Between a wiring box and its lid runs a seal that must give IP54 in cold rooms down to -25 °C and survive being opened now and then. The lid has a recess 2.1 mm deep, 101.4 mm across its sides, which bow at 300.7 mm radius, with corners of 30.7 mm radius. Inside the recess the lid is hollow, 97 mm across with the same kind of outline, so the recess's floor is a ledge 2.2 mm wide. Facing it is the box's flat rim, whose opening is 95 mm across with the same kind of outline. The two plastic parts meet on hard stops, so the recess's depth is all the height there is. Yearly need: 50,000.

With hard stops the screws can't overload the seal, and its thickness sets the squeeze: 3 mm in a 2.1 mm recess is 30%. Closed-cell EPDM foam takes that with little force, which matters because only the lid's own stiffness presses it down between the screws.

The frame is 101.2 mm across outside, so it drops into the recess with 0.1 mm all round. Inside it is 95 mm across, flush with the box's opening, which makes the strip 3.1 mm wide. The lid's ledge squeezes and holds only the outer 2.1 mm of that, and this is the width that seals. The inner 1 mm lies under the lid's hollow and only makes the frame less flimsy to cut and handle. It goes no further in, so that it doesn't hang into the box, where it could catch on the wires.

Such a thin frame would slip out whenever the lid is opened, so the foam is self-adhesive and stays stuck in the recess. It is cut flat with a steel-rule die. The bowed sides and large corners follow the recess, and nothing has to be stretched round a bend.

The model, in FreeCAD:

```python
"""Lid gasket."""

import math

import FreeCAD as App
import Part
from FreeCAD import Vector

BOX_W = 100
RIM_W = 104
SIDE_R = 300
CORNER_R = 30
GASKET_T = 3
GASKET_W = 3
LIP = 1.3


def box_outline(width):
    """A square with bowed sides and round corners; all widths are offsets of one shape."""
    grow = (width - BOX_W) / 2
    side_r, corner_r = SIDE_R + grow, CORNER_R + grow
    # the corner arcs are centred at (+-c, +-c), the side arcs at d from the middle
    d = SIDE_R - BOX_W / 2
    reach = SIDE_R - CORNER_R
    c = (math.sqrt(2 * reach**2 - d**2) - d) / 2
    # where the right side meets the upper right corner arc
    x = side_r * (c + d) / reach - d
    y = side_r * c / reach
    h = width / 2  # middle of a side
    m = c + corner_r / math.sqrt(2)  # middle of a corner
    arcs = [
        ((x, -y), (h, 0), (x, y)),
        ((x, y), (m, m), (y, x)),
        ((y, x), (0, h), (-y, x)),
        ((-y, x), (-m, m), (-x, y)),
        ((-x, y), (-h, 0), (-x, -y)),
        ((-x, -y), (-m, -m), (-y, -x)),
        ((-y, -x), (0, -h), (y, -x)),
        ((y, -x), (m, -m), (x, -y)),
    ]
    return Part.Wire([Part.Arc(*[Vector(*p) for p in arc]).toShape() for arc in arcs])


outside = RIM_W - 2 * LIP - 0.2
outer, inner = box_outline(outside), box_outline(outside - 2 * GASKET_W - 0.2)
up = Vector(0, 0, GASKET_T)
gasket = Part.Face(outer).extrude(up).cut(Part.Face(inner).extrude(up))

result = gasket
Part.show(result)
```
